This panel closes the left flank (as seen from in front of the robot) and the upper edge of a robot's battery bay against rain and dust. The bay is 254 mm long. From its front lower corner, M6 frame screws sit 65, 105 and 222 mm back, at heights 26 and 171. A wheel fork is bolted on through the panel by three more, 13 mm back at heights 26, 123 and 151, with at most 2 mm allowed between fork and frame. A surface-mounted battery switch, with M4 screws on a 44 mm square and two 7 mm cables side by side, centres 158 mm back at height 131. Above, a deck's underside lies at height 204, its edge 58 mm inboard of the frame's outer face. It carries a foam strip 10 mm wide and 3 mm thick along that edge, to be squeezed to 2 mm. Twenty a year.

The panel has to seal at the top and be clamped flat under the fork. One folded sheet does both, with no seam along the upper edge where rain lands. DC01 folds well, and 2 mm is what the fork joint allows.

The top flange is folded inward with a 2 mm inner radius. Its upper face lies at height 202, so the gap to the deck is 2 mm and the foam is squeezed by a third. It runs 68 mm inboard of the frame's outer face, which puts it under the full 10 mm of foam.

All M6 holes are 6.6 mm, which gives the welded frame some tolerance. The area round the fork's screws stays flat, so fork, sheet and frame clamp face to face.

The switch gets one 30 mm hole, which passes both cables with room to spare. Its cut edge is bare, though: if shaking wears both cables through on it, the steel joins them and the switch no longer cuts off the battery. So each cable gets a rubber sleeve with a 1.5 mm wall, shrunk on from the switch to 20 mm inside the sheet; at 10 mm each, the two take 20 of the hole's 30 mm. A grommet would guard the edge too, but its lip would keep the switch from lying flat on the panel. Its four fixing holes are 5.4 mm for pressed-in M4 nuts, because 2 mm sheet gives too little thread.

The part in build123d (millimetres):

```python
"""Left side cover, left as seen from in front of the robot.

Drawn in the robot's coordinates: x = 0 is its middle, the front points to -y, and z is the height above the ground.
The bay's front lower corner lies at y = 2, z = 249, and the frame's outer face at x = -188.
"""

from functools import cache
from itertools import pairwise
from math import acos, tan
from build123d import *

CLEAR = {3: 3.4, 4: 4.5, 5: 5.5, 6: 6.6, 8: 8.5}  # clearance holes; tapped holes stand at the thread's size
SEAT = {4: 5.4, 5: 6.4, 6: 8.7}
NECK_HOLE = 12.3
FRAME_Z0, FRAME_Z1, SHOULDER_Z = 249, 449, 446
MID_X = 188
MID_Y0 = 2
MID_Y1 = 256
GAUGE = 26
ROWS = (FRAME_Z0 + GAUGE, FRAME_Z1 - GAUGE)
SIDE_ROWS = (ROWS[0], SHOULDER_Z - GAUGE)
SIDE_HOLES = (67, 107, 224)
PANEL = 2
BEND_R = 2
DECK_X = 130
SEAL_W = 10
SWITCH_AT = (160, 380)
SWITCH_PITCH = 44
SWITCH_HOLE = 30  # passes two cables of 7, each in a rubber sleeve with a wall of 1.5
FLANK_SOCKET = (61, 398)
CHARGE_AT = (200, 320)
FRONT_Y = 15
FORK_BOLTS = (ROWS[0], 372, 400)
Y = Vector(0, 1, 0)
Z = Vector(0, 0, 1)
CUT = Mode.SUBTRACT


def grid(xs, ys):
    return [(x, y) for x in xs for y in ys]


def both(v):
    return -v, v


def strip(points, t, r):
    """The section of folded sheet: t thick about the line through the points, with bends of inner radius r."""
    line = [Vector(*p) for p in points]
    ways = [(b - a).normalized() for a, b in pairwise(line)]
    faces = []
    for side in both(t / 2):
        edges, last = [], line[0] + Z.cross(ways[0]) * side
        for corner, (a, b) in zip(line[1:], pairwise(ways)):
            reach = (r + t / 2) * tan(acos(a.dot(b)) / 2)
            start, end = corner - a * reach + Z.cross(a) * side, corner + b * reach + Z.cross(b) * side
            edges += [Edge.make_line(last, start), Edge.make_tangent_arc(start, a, end)]
            last = end
        faces.append([*edges, Edge.make_line(last, line[-1] + Z.cross(ways[-1]) * side)])
    ends = [Edge.make_line(p - Z.cross(w) * t / 2, p + Z.cross(w) * t / 2) for p, w in ((line[0], ways[0]), (line[-1], ways[-1]))]
    return Face(Wire([*faces[0], *faces[1], *ends]))


def holes(plane, points, d, reach=20):
    """Round holes in the part that is being built, reaching so far to each side of the plane."""
    extrude([plane * Pos(*p) * Face(Wire.make_circle(d / 2)) for p in points], amount=reach, both=True, mode=CUT)


def switch_screws(middle):
    return [(middle[0] + a, middle[1] + b) for a, b in grid(both(SWITCH_PITCH / 2), both(SWITCH_PITCH / 2))]


def side_cover(side):
    x, top = side * (MID_X + PANEL / 2), FRAME_Z1 + PANEL / 2
    with BuildPart() as cover:
        profile = strip([(x, FRAME_Z0), (x, top), (side * (DECK_X - SEAL_W), top)], PANEL, BEND_R)
        extrude(Plane.XZ.offset(-MID_Y0) * profile, amount=MID_Y1 - MID_Y0, dir=Y)
        flank = Plane.YZ.offset(x)
        holes(flank, grid(SIDE_HOLES, SIDE_ROWS) + grid([FRONT_Y], FORK_BOLTS), CLEAR[6])
        if side < 0:
            holes(flank, [SWITCH_AT], SWITCH_HOLE)
            holes(flank, switch_screws(SWITCH_AT), SEAT[4])
        else:
            holes(flank, [FLANK_SOCKET, CHARGE_AT], NECK_HOLE)
    return cover.part


@cache
def make_left_side_cover():
    return side_cover(-1)


result = make_left_side_cover()
```
